- Base of a small gearbox in a flying toy. Datum: output shaft axis, y = z = 0; x along it (mm).
- Output gear hub, 4.63 across, x -9.7 to -1.4. It comes with its long shaft fitted, so only from above.
- Gears need x -8.6 to -3.2 free where they turn: output gear 13.8 across; middle gear 11.1 across at x -8.3 to -7.3, and 3.5 across from there on; motor pinion 3.5 across at x -8.45 to -6.05.
- Steel pins, 8 long: 1.0 at y -8.1 for a gear; 1.5 at y 9.2 for a pawl, which may swing 12°. The pawl's hub, 3.2 across, needs x -8.45 to -3.35 free; its tail, 1.2 thick, reaches y 13.8 at x -4.95 to -3.35 and swings down.
- Motor 6 × 12 at y -14.85, front face x -4.6, pinion fitted.
- Pawl spring, 2.0 across, at (-4.15, 12.2), foot at z -5.6.
- Circuit board top at z -7.3, with 1.6 holes under the spring and at (±5.2, -13), where 1.4 × 5 screws come up. The board is 0.8 thick and lies on pads of the toy's floor, which has the same holes; the screws' heads seat under the floor at z -9.5.
- A 5 × 5 × 4 foam pad at (0, 18.5) must be held on the board's pressure sensor.
- Close by: a switch at (1, 8.8), 6 × 6 up to z -3.8, with a plunger 3.5 across above that; a motor's plug at x -9.0 to -4.8, y 16.2 to 19.4, up to z -1.9; a brush at y 0.5 to 3, its near edge at x -9.95; and a rotor's two 0.5 leads, which pass (-9.75, -17.85).
- A lid closes it at z 0, with three 1.4 × 5 screws whose heads seat at z 1.6.
- Loads: 1 N at the teeth, 5 N on the pawl's pin.
- 100,000 a year.

Module 0.3 gears tolerate little error in their centres, so every axis is formed in this one moulding. ABS shrinks little and evenly, and the loads are only a few newtons.

The output hub drops into half-round seats of 4.7 mm, with 0.07 mm of play. The pins have closed eyes instead, 0.01 mm tight and blind at the right, so each is pressed in from the left until it stops. One slide in the mould forms these holes. The motor's cradle is open at its rear, so the motor can be laid in and slid forward until its pinion meshes.

The feet do double duty. The two front ones take the screws. The rear one is the spring's pocket: its rim stops the pawl's tail at 12°, and a 1.5 mm peg below it goes through the board. A shelf at the back holds the foam down. The main walls are 1.1 to 1.3 mm thick.

The model, in CadQuery:

```python
"""Gear carrier. The output shaft's axis lies at z = SEAM here, so heights are 24 more than in the brief."""

import math
import cadquery as cq

DRAFT = 1
SEAM = 24
FLOOR = 14.5
SCREW_D = 1.4
SCREW_L = 5
PILOT_D = 1.1
SCREW_BOSS = 3.2
CARRIER_SCREWS, LID_SCREWS = [(-5.2, -13), (5.2, -13)], [(1.6, -9.2), (-7.6, 13), (1.6, -20.4)]
MODULE = 0.3
PINION_TEETH = 9
CLUSTER_TEETH = 36
GEAR_TEETH = 45
HUB_PLAY = 0.07
HUB_SWELL = 0.03
CLUSTER_Y = -MODULE * (PINION_TEETH + GEAR_TEETH) / 2
DRIVE_Y = CLUSTER_Y - MODULE * (PINION_TEETH + CLUSTER_TEETH) / 2
BAY_LEFT = -8.6
BAY_RIGHT = -3.2
BAY_REAR = 14.3
CARRIER_WALL = 1.1
CARRIER_DEPTH = 2.8
LID_T = 1.6
END_PLAY = 0.15
BAY_FRONT, WEB_T, LUG_WALL = DRIVE_Y - 2.05, 1.3, 0.9
GEAR_HUB = 4.6
GEAR_PIN, PAWL_PIN, PIN_L, PIN_X, PIN_GRIP = 1, 1.5, 8, -9.9, 0.01  # ISO 2338
DRIVE_D = 6
DRIVE_L = 12
DRIVE_X = -4.6
CRADLE = DRIVE_X - CARRIER_WALL, DRIVE_X + DRIVE_L + 0.1 + CARRIER_WALL
PAWL_Y = 9.2
PAWL_TAIL = 4.6
PAWL_T = 1.2
PAWL_W = 1.6
PAWL_LIFT = 12
PINS = [(CLUSTER_Y, GEAR_PIN), (PAWL_Y, PAWL_PIN)]
SPRING_AT = (BAY_RIGHT - END_PLAY - PAWL_W / 2, PAWL_Y + 3)
SPRING_D = 2
SPRING_Z = 18.4
BOARD_Z = 15.9
BOARD_T = 0.8
BOARD_TOP = BOARD_Z + BOARD_T
PEG_HOLE = 1.6
BARO_AT = (0, 18.5)
FOAM_W = 5
FOAM_T = 4


def lean(height, angle=DRAFT):
    return height * math.tan(math.radians(angle))


def polar(radius, angle):
    return radius * math.cos(math.radians(angle)), radius * math.sin(math.radians(angle))


def slab(x0, x1, y0, y1, z0, z1):
    size = abs(x1 - x0), abs(y1 - y0), abs(z1 - z0)
    return cq.Workplane("XY").box(*size, centered=False).translate((min(x0, x1), min(y0, y1), min(z0, z1)))


def cone(x, y, r0, r1, start, end):
    """A frustum along z, from radius r0 at start to r1 at end."""
    way = math.copysign(1, end - start)
    return cq.Workplane(obj=cq.Solid.makeCone(r0, r1, abs(end - start), cq.Vector(x, y, start), cq.Vector(0, 0, way)))


def post(x, y, d, start, end, taper):
    """A round boss or hole along z, d across at start."""
    return cone(x, y, d / 2, d / 2 - lean(abs(end - start), taper), start, end)


def axle(y, d, x0, x1):
    """A round body or bore along x."""
    return cq.Workplane("YZ", origin=(x0, y, SEAM)).circle(d / 2).extrude(x1 - x0)


def pilot(x, y, start, end):
    """A drafted hole for a thread-forming screw, with a lead-in at start."""
    way, slope = math.copysign(1, end - start), lean(abs(end - start) / 2, 0.7)
    neck = start + way * 0.3
    lead = cone(x, y, SCREW_D / 2 + 0.05, PILOT_D / 2 + slope, start, neck)
    return lead.union(cone(x, y, PILOT_D / 2 + slope, PILOT_D / 2 - slope, neck, end))


def pin_hole(y, d, lead=0.15):
    """Blind at the right, with a lead-in at the left."""
    left, r = BAY_LEFT - CARRIER_WALL, (d - PIN_GRIP) / 2
    mouth = cq.Solid.makeCone(r + lead, r, lead * 1.5, cq.Vector(left, y, SEAM), cq.Vector(1, 0, 0))
    return axle(y, 2 * r, left, PIN_X + PIN_L).union(cq.Workplane(obj=mouth))


def carrier_frame():
    """The walls, bearing bosses and motor cradle, below the seam."""
    left, right, front, rear = BAY_LEFT - CARRIER_WALL, BAY_RIGHT + WEB_T, BAY_FRONT - CARRIER_WALL, BAY_REAR + CARRIER_WALL
    (x, y), _, (_, clamp) = LID_SCREWS
    frame = (
        cq.Workplane("XY", origin=(0, 0, SEAM))
        .polyline([(left, rear), (left, front + 0.8), (left + 0.8, front), (DRIVE_X, front), (DRIVE_X, BAY_FRONT), (BAY_LEFT, BAY_FRONT), (BAY_LEFT, rear)])  # bevelled for a rotor's leads
        .close()
        .extrude(-CARRIER_DEPTH)
    )
    walls = [
        (BAY_RIGHT, right, DRIVE_Y + 1, rear),
        (left, right, BAY_REAR - 0.2, rear),
        (BAY_RIGHT, x, y - 0.6, y + 0.6),
        (x - 0.6, x + 0.6, DRIVE_Y + 1, y),
        (x - 1, x + 1, clamp, DRIVE_Y - 1),
    ]
    for wall in walls:
        frame = frame.union(slab(*wall, SEAM - CARRIER_DEPTH, SEAM))
    rounds = [
        axle(0, GEAR_HUB + 3 * CARRIER_WALL, left, BAY_LEFT),
        axle(0, GEAR_HUB + 3 * CARRIER_WALL, BAY_RIGHT, right),
        axle(DRIVE_Y, DRIVE_D + 2 * CARRIER_WALL, CRADLE[0], DRIVE_X + DRIVE_L),  # the motor slides into mesh; the lid then shuts its end
    ]
    for shape in rounds:
        frame = frame.union(shape.intersect(slab(-20, 20, -20, 20, SEAM - DRIVE_D, SEAM)))
    return frame


def foam_shelf(z):
    """The shelf that carries the foam over the pressure sensor."""
    x, y = BARO_AT
    return slab(BAY_RIGHT - 1.2, x + FOAM_W / 2 + 0.2, BAY_REAR, y + FOAM_W / 2 + 0.2, z, z + CARRIER_WALL).edges("|Z").fillet(0.5)


rim, shelf = SEAM - polar(PAWL_TAIL, PAWL_LIFT)[1] - polar(PAWL_T / 2, PAWL_LIFT)[0], BOARD_TOP + FOAM_T

part = carrier_frame()

# closed eyes for both pins
for y, d in PINS:
    part = part.union(axle(y, d + 2 * LUG_WALL, BAY_LEFT - CARRIER_WALL, BAY_LEFT))
    part = part.union(axle(y, d + 2 * LUG_WALL, BAY_RIGHT, PIN_X + PIN_L + LUG_WALL))

for x, y in LID_SCREWS:
    part = part.union(post(x, y, SCREW_BOSS, SEAM, SEAM + LID_T - SCREW_L - 1.3, 0.6))

# front feet, under the motor's cradle; the left one is cut back under the pinion
for x, y in CARRIER_SCREWS:
    foot = post(x, y, SCREW_BOSS + 0.05, SEAM - 1, BOARD_TOP, 0.6)
    part = part.union(foot.cut(slab(BAY_LEFT, CRADLE[0], BAY_FRONT, 0, SEAM - CARRIER_DEPTH, SEAM)))

# rear foot: the spring's pocket, whose rim stops the pawl's tail, and a peg through the board into the floor
part = (
    part.union(post(*SPRING_AT, SPRING_D + 2.1, rim, BOARD_TOP, 0.6))
    .union(post(*SPRING_AT, PEG_HOLE - 0.1, BOARD_TOP, FLOOR + 0.2, DRAFT))
    .union(slab(LID_SCREWS[1][0], SPRING_AT[0], SPRING_AT[1] - 0.2, LID_SCREWS[1][1] + 0.2, rim - 2.4, rim))
    .union(foam_shelf(shelf))
)

# bearings for the gear's hub, and the motor's seat with its openings
part = (
    part.cut(axle(0, GEAR_HUB + HUB_SWELL + HUB_PLAY, BAY_LEFT - CARRIER_WALL, BAY_RIGHT + WEB_T))
    .cut(axle(DRIVE_Y, DRIVE_D - 0.04, DRIVE_X, DRIVE_X + DRIVE_L + 0.1))
    .cut(axle(DRIVE_Y, 3.8, *CRADLE))
)
for y, d in PINS:
    part = part.cut(pin_hole(y, d))

part = part.cut(post(*SPRING_AT, SPRING_D + 0.3, SEAM, SPRING_Z, 0.6))

# the holes of the two screws that come up through floor and board, and of the lid's screws
for x, y in CARRIER_SCREWS:
    part = part.cut(pilot(x, y, BOARD_TOP, FLOOR + SCREW_L + 0.55))
for x, y in LID_SCREWS:
    part = part.cut(pilot(x, y, SEAM, SEAM + LID_T - SCREW_L - 0.55))

result = part
```
